The body of a spraying drone is two flat metal plates, and ten identical posts keep them apart between the arm fittings.

- Hold the plates' inner faces 64 mm apart.
- Both plates have 3.4 mm holes on the post's axis. M3 screws or studs come through them and reach up to 6.5 mm into each end.
- Four of the posts stand under the battery packs. At full thrust with an empty tank each of these carries 35 N of compression, on top of the screws' own pull.
- Spray mist and rinse water get into the body.
- Weight counts, as there are ten in each craft.
- 1,500 are needed a year.

With only 35 N to carry, the screws decide this post's size. I turn it from 6061 bar, 7 mm in diameter, which leaves 2 mm of wall round an M3 thread and a flat ring outside the plate's 3.4 mm hole. A plain round bar needs no second clamping for flats.

The length is 64 mm, faced at both ends, because it sets the gap between the plates. Each end is tapped 8 mm deep, so the longest screw, at 6.5 mm, cannot bottom out and leave the plate loose. The drill goes 1.5 mm deeper to give the tap room. The middle stays solid, since drilling through would save little.

A 0.3 mm chamfer takes the burr off each end so that the plate seats flat. The post weighs about 6 g and is anodised against the spray.

CAD program (build123d, mm):

```python
"""Spacer post."""

from build123d import *

PITCH = {2: 0.4, 3: 0.5, 4: 0.7, 5: 0.8}
FRAME_H = 64
POST_D = 7
POST_THREAD = 8
BASE = (Align.CENTER, Align.CENTER, Align.MIN)
UP, DOWN = (0, 0, 1), (0, 0, -1)


def outline(corners, plane=Plane.XY):
    """A sketch through corners (u, v), or (u, v, radius) where they are round."""
    with BuildSketch(plane) as sketch:
        with BuildLine():
            Polyline([c[:2] for c in corners], close=True)
        make_face()
        for u, v, r in (c for c in corners if len(c) == 3):
            fillet(sketch.vertices().sort_by_distance((u, v, 0))[0], r)
    return sketch.sketch


def turned(corners, mode=Mode.ADD):
    """Revolves corners (radius, z) about Z."""
    revolve(outline(corners, Plane.XZ), Axis.Z, mode=mode)


def boss(at, along, d, length, mode=Mode.ADD):
    with Locations(Plane(at, z_dir=along)):
        Cylinder(d / 2, length, align=BASE, mode=mode)


def hole(at, along, d, depth):
    boss(at, along, d, depth, Mode.SUBTRACT)


def blind_thread(at, along, d, depth):
    """A tapped hole, drilled three pitches deeper than its thread."""
    hole(at, along, d, depth)
    hole(at, along, d - PITCH[d], depth + 3 * PITCH[d])


def post_blank(height):
    r = POST_D / 2
    turned([(0, 0), (r - 0.3, 0), (r, 0.3), (r, height - 0.3), (r - 0.3, height), (0, height)])


with BuildPart() as post:
    post_blank(FRAME_H)
    blind_thread((0, 0, 0), UP, 3, POST_THREAD)
    blind_thread((0, 0, FRAME_H), DOWN, 3, POST_THREAD)

result = post.part
```
